Five status lamps sit on a circuit board 11 mm below the underside of a station's top panel, and their light has to reach the surface. They stand in a row at 6.6 mm pitch. Above each is a 3.7 mm hole in the 3.4 mm panel, and below that a 2.2 mm trim with holes of 3.9 mm, only the middle one 3.6. The panel's surface slopes here: at the row it lies 0.9 mm below the full height, falling 2.2 mm over 10.5 mm toward the front. Under the trim there is free room 3.8 mm to the front of the row, 4.5 to the back and 17.8 to each side of the middle lamp. Fingers touch the surface. One per station, 200,000 a year.

Five loose light pipes would mean five fittings, so one bar joins them. It is 32 × 5 × 1.6 mm, is glued to the trim's underside and stays inside the free room on every side. Clear PC carries the light and takes knocks from fingers.

Upward, five pegs of 3.4 mm pass through trim and panel. The middle one has 0.2 mm of play in its hole and locates the guide. The others have 0.5 in the trim, so small errors of pitch don't jam them. Their tops are cut to the panel's slope and end flush, which leaves no step for dirt.

Downward, pegs of 3.0 mm reach to 9.5 mm below the panel. That leaves 1.5 mm above the board for the lamps, close enough that most of each lamp's light enters its own peg. The part is moulded with the parting line at the bar, and the gate is on the bar's end, away from the light's path.

CAD program (OpenSCAD, mm):

```openscad
// Light guide. z = 0 is the panel's underside, and z points up. The middle lamp is at x = 0, y = 53; the front is toward -y.

$fn = 96;

FINE = 0.6;
THICK = 3.4;
TRIM_T = 2.2;
CHANNEL_Y = 47;
SCOOP_W = 33;
SCOOP_L = 10.5;
SCOOP_DEPTH = 2.2;
LAMPS = [for (k = [-2:2]) [6.6 * k, 53]];
LAMP_D = 3.4;
PLATE_T = 1.6;
eps = 0.01;

module oblong(w, h, r) {
    offset(r = r) square([w - 2 * r, h - 2 * r], center = true);
}

// Round bosses, d across at their root z0, which reaches eps into the plate.
module pegs(d, z0, z1, at, draft = FINE) {
    root = z0 - sign(z1 - z0) * eps;
    tip_r = d / 2 - abs(z1 - z0) * tan(draft);
    for (p = at)
        translate(p)
            rotate_extrude()
                polygon([[0, root], [d / 2, root], [d / 2, z0], [tip_r, z1], [0, z1]]);
}

// Cuts the pegs' tops to the slope of the panel, whose full height is top.
module lamp_scoop(top) {
    rotate([90, 0, 90])
        linear_extrude(SCOOP_W, center = true)
            polygon([
                [CHANNEL_Y, top - SCOOP_DEPTH],
                [CHANNEL_Y + SCOOP_L, top],
                [CHANNEL_Y + SCOOP_L, top + 1],
                [CHANNEL_Y, top + 1]
            ]);
}

module guide() {
    translate([LAMPS[2].x, LAMPS[2].y, -TRIM_T - PLATE_T])
        linear_extrude(PLATE_T)
            oblong(32, 5, 1);
    difference() {
        pegs(LAMP_D, -TRIM_T, THICK, LAMPS);
        lamp_scoop(THICK);
    }
    pegs(LAMP_D - 0.4, -TRIM_T - PLATE_T, -9.5, LAMPS);
}

guide();
```
